A trumpet's valve piston must rise and fall without turning, and its return spring needs a fixed floor. One small crosspiece does both. Heights are from a ledge in the casing.

- Casing: the ledge lies between 17.4 and 18.4 mm diameter. It has one notch, 2.15 mm wide and 1.5 mm deep, at 0°.
- The piston carries a barrel, 11 mm outside and 9.5 mm inside, which moves 14 mm past the crosspiece. Its two lengthwise slots are 4.15 mm wide at 0° and 3.15 mm at 180°. The crosspiece goes in sideways through them.
- Spring: 8.4 mm outside, 7.4 mm inside, standing 2 mm above the ledge and pressing with up to 2.6 N.
- When the piston is lifted out, the crosspiece must stay in the barrel.
- It should fit one way round only, and run quietly in oil and water.
- 1,600 a year.

Quiet running against metal slots, wet or oily, suits acetal, and 1,600 a year of one small shape suits moulding.

The bar is 2 mm thick and its rounded ends reach 18.25 mm across, so both arms lie on the ledge. One arm is 4 mm wide and the other 3 mm, each 0.15 mm less than its slot. The wide arm cannot pass the narrow slot, which settles which way round it goes into the barrel.

Under the wide arm a key, 2 mm wide and 1.35 mm deep, drops into the notch. Both arms are too wide for the notch, so the piston locks in one position only.

On top, a pilot 7.3 mm long, 3 mm wide and 2 mm high stands inside the spring. It keeps the bar from sliding out of the barrel when the piston is lifted. Its sides taper by 3° to leave the mould and enter the coil.

The spring bends the 3 mm arm with about 1.3 × 5 = 6.5 N mm, or 3 MPa.

The model, in CadQuery:

```python
"""Valve guide. Both arms lie on the chamber's ledge. The pilot stands in the spring, which keeps the guide on a lifted piston."""

import cadquery as cq

CHAMBER_D = 18.4
GUIDE_T, GUIDE_WIDE, GUIDE_NARROW, GUIDE_PLAY = 2, 4, 3, 0.15
KEY_W, KEY_L, NOTCH_DEPTH, PILOT_D, PILOT_H = 2, 3, 1.5, 7.3, 2  # under the guide's wide arm; inside the spring

reach = (CHAMBER_D - GUIDE_PLAY) / 2

narrow_arm = cq.Workplane("XY").rect(CHAMBER_D, GUIDE_NARROW).extrude(GUIDE_T)
wide_arm = (
    cq.Workplane("XY", origin=(-3.8, 0, 0))
    .box(CHAMBER_D, GUIDE_WIDE, GUIDE_T, centered=(False, True, False))
)
pilot = (
    cq.Workplane("XY", origin=(0, 0, GUIDE_T))
    .slot2D(PILOT_D, GUIDE_NARROW)
    .extrude(PILOT_H, taper=3)
)
key = (
    cq.Workplane("XY")
    .center((CHAMBER_D - KEY_L) / 2, 0)
    .rect(KEY_L, KEY_W)
    .extrude(-(NOTCH_DEPTH - GUIDE_PLAY))
)

result = (
    narrow_arm
    .union(wide_arm)
    .union(pilot)
    .union(key)
    .intersect(cq.Workplane("XY").cylinder(CHAMBER_D, reach))
)
```
